Wanted: the small gear on the motor of a 3D printer's filament feeder. It drives a larger wheel at 3:1; that wheel will be cut with whatever teeth you choose.

- Axes parallel, 17 mm apart.
- The wheel's teeth lie from 5.5 to 9.5 mm in front of the motor's face.
- Motor shaft: 5 mm, 20 mm long, with a flat 0.5 mm deep that starts 5 mm from the face.
- Torque 0.13 N m at most, about 310 rev/min, with frequent reversals. Lost motion spoils the print.
- Free room round the shaft: 22 mm diameter from 2 to 5 mm, then 11.5 mm diameter up to 10.2 mm.
- Light grease, warm from the motor, years of use.
- 20 a year.

At 3:1 over 17 mm, the pinion's pitch diameter is 8.5 mm. Module 0.5 gives exactly 17 teeth, about the fewest that a 20° tooth allows without undercut, and a 51-tooth wheel. The tip diameter is 9.5 mm, inside the 11.5 mm room.

The tooth force is 0.13 / 0.00425 = 31 N. On 4 mm of face that bends the teeth by only about 50 MPa, so wear decides the material: 16MnCr5, hobbed and case hardened. The teeth are 0.05 mm thin, enough to run freely with little lost motion.

The pinion is 6 mm long, from 3.5 to 9.5 mm. The extra 2 mm lies mostly in the wide part of the room and lengthens the grip on the shaft.

There is no space for a hub with a set screw. The bore is ground 0.02 mm under the shaft and pressed on, which leaves no play at reversals. About 1.1 mm of steel remains under the teeth.

The part in CadQuery (millimetres):

```python
"""Motor pinion; z = 0 is its end toward the motor, 3.5 mm in front of the motor's face."""

from math import atan, cos, pi, radians, sin
import cadquery as cq

PRESS = 0.02
SHAFT_D = 5
MODULE = 0.5
PINION_TEETH = 17
BACKLASH = 0.05
PINION_L = 6


def gear_section(teeth):
    """Involute teeth of 20 degrees, with a tooth on +x."""
    pitch_r = MODULE * teeth / 2
    base_r, tip_r, root_r = pitch_r * cos(radians(20)), pitch_r + MODULE, pitch_r - 1.25 * MODULE
    start_r = max(base_r, root_r)

    def unwound(r):
        roll = max((r / base_r) ** 2 - 1, 0) ** 0.5
        return roll - atan(roll)

    def half_angle(r):
        return (pi * MODULE / 2 - BACKLASH) / (2 * pitch_r) + unwound(pitch_r) - unwound(r)

    def at(r, side, tooth):
        a = 2 * pi * tooth / teeth + side * half_angle(r)
        return r * cos(a), r * sin(a)

    section = cq.Workplane("XY")
    for k in range(teeth):
        root = at(root_r, -1, k)
        section = section.lineTo(*root) if k else section.moveTo(*root)
        if start_r > root_r:
            section = section.lineTo(*at(start_r, -1, k))
        section = (
            section.threePointArc(at((start_r + tip_r) / 2, -1, k), at(tip_r, -1, k))
            .lineTo(*at(tip_r, 1, k))
            .threePointArc(at((start_r + tip_r) / 2, 1, k), at(start_r, 1, k))
        )
        if start_r > root_r:
            section = section.lineTo(*at(root_r, 1, k))
    return section.close()


def spur_gear(teeth, width, bore):
    return gear_section(teeth).extrude(width).faces(">Z").workplane().hole(bore)


result = spur_gear(PINION_TEETH, PINION_L, SHAFT_D - PRESS)
```
